A small computer stands upright on the rear of a bulkhead inside a robot's head, and this part carries it. Take the datum at the mounting centre on the bulkhead's rear face, seen from behind, x right and y up.

The computer's board is fixed by four M2.5 standoffs with 6 mm studs, at x -46 and 40, y -22 and 36. With fan and duct it weighs about 0.2 kg.

M3 screws come through the bulkhead at (±24, ±36) and stick out 4 mm. The bulkhead also has two holding features, each 8 mm deep. A key, its foot at y -44, tapers from 30 to 23 mm wide over 6 mm of height. A 20 mm wide cleat starts at y 14; its top slopes from y 20 at the bulkhead to y 28 at its outer end. The assembly must hang there by itself while the screws go in.

Side walls are 106 mm apart; the bulkhead ends at y 46. Two round bosses for guide pins, 10 mm across, stand 8 mm out of the bulkhead at (±56, 9) and leave 102 mm between them. Air reaches about 45 °C. Ten a year.

The part has to hook on first and be screwed afterwards. I make it a flat plate, 100 × 88 × 8 mm, printed in ASA on the face that meets the bulkhead. That face comes out flat, and ASA stands 45 °C air without trouble.

A 56 × 40 mm window clears the cleat. Its upper edge is notched to the cleat's slope with 0.3 mm of play. The plate goes on a little high and drops; the slope then keeps it from falling backward. A tapered notch in the lower edge settles over the key and centres it.

The thickness comes from the inserts: 6 mm long, with 2 mm for displaced plastic, makes 8 mm. M3 inserts go in from the bulkhead's side, where the screws arrive. M2.5 inserts for the computer go in from the other side.

Elsewhere the rear is pocketed 4 mm deep. A 4 mm rim, a rib round the window, a strip up the middle and bosses at the inserts keep their full height.

CAD program (CadQuery, mm):

```python
"""Computer tray."""

import math

import cadquery as cq

PLAY = 0.3  # between printed faces that slide together
LEAD_IN = 0.4
INSERT_M25 = (2.5, 6)
INSERT_M3 = (3, 6)
INSERT_WALL, INSERT_SPARE = 0.5, 2
FRAME_RIB = 4
FRAME_BOSS_D = 10
WINDOW_CORNER = 8
TRAY_SIZE, TRAY_T, TRAY_WINDOW, TRAY_SCREWS = (100, 88), 8, (56, 40), (48, 72)
KEY_W, KEY_H, CLEAT_W = 30, 6, 20
CARRIER_HOLES = [(x, y) for x in (-46, 40) for y in (-22, 36)]  # the carrier's 86 x 58 pattern


def rounded_block(width, height, corner):
    return cq.Workplane("XY").rect(width, height).extrude(TRAY_T).edges("|Z").fillet(corner)


def insert_hole(points, size):
    """A flat-bottomed hole at each point, with a chamfer at its mouth."""
    d = size[0] + 2 * INSERT_WALL
    return points.cskHole(d, d + 2 * LEAD_IN, 90, depth=size[1] + INSERT_SPARE)


def tray_keys(play):
    """The computer's tray drops over a tapered key at its foot and behind an undercut cleat in its window."""
    sill = TRAY_WINDOW[1] / 2
    foot = -TRAY_SIZE[1] / 2
    half = KEY_W / 2 + play
    half_top = half - KEY_H / math.tan(math.radians(60))
    key = (
        cq.Workplane("XY")
        .polyline([(-half, foot), (half, foot), (half_top, foot + KEY_H), (-half_top, foot + KEY_H)])
        .close()
        .extrude(TRAY_T)
    )
    cleat = (
        cq.Workplane("YZ")
        .polyline([(sill - KEY_H, 0), (sill + play, 0), (sill + play + TRAY_T, TRAY_T), (sill - KEY_H, TRAY_T)])
        .close()
        .extrude(CLEAT_W / 2 + 2 * play, both=True)
    )
    return key.union(cleat)


# pockets leave a rim, a rib round the window and the bosses
pockets = (
    cq.Workplane("XY", origin=(0, 0, TRAY_T))
    .rect(TRAY_SIZE[0] - 2 * FRAME_RIB, TRAY_SIZE[1] - 2 * FRAME_RIB)
    .extrude(-TRAY_T / 2)
    .cut(rounded_block(TRAY_WINDOW[0] + 2 * FRAME_RIB, TRAY_WINDOW[1] + 2 * FRAME_RIB, WINDOW_CORNER + FRAME_RIB))
    .cut(cq.Workplane("XY").rect(KEY_W + 2 * FRAME_RIB, TRAY_SIZE[1]).extrude(TRAY_T))
    .cut(cq.Workplane("XY").rarray(*TRAY_SCREWS, 2, 2).rect(FRAME_BOSS_D, FRAME_BOSS_D).extrude(TRAY_T))
    .cut(cq.Workplane("XY").pushPoints(CARRIER_HOLES).circle(FRAME_BOSS_D / 2).extrude(TRAY_T))
)

tray = (
    rounded_block(*TRAY_SIZE, 3)
    .cut(rounded_block(*TRAY_WINDOW, WINDOW_CORNER))
    .faces("<Z")
    .edges()
    .chamfer(LEAD_IN)
    .cut(pockets)
    .cut(tray_keys(PLAY))
)
tray = insert_hole(tray.faces("<Z").workplane(origin=(0, 0, 0)).rarray(*TRAY_SCREWS, 2, 2), INSERT_M3)
tray = insert_hole(tray.faces(">Z").workplane(origin=(0, 0, TRAY_T)).pushPoints(CARRIER_HOLES), INSERT_M25)

result = tray
```
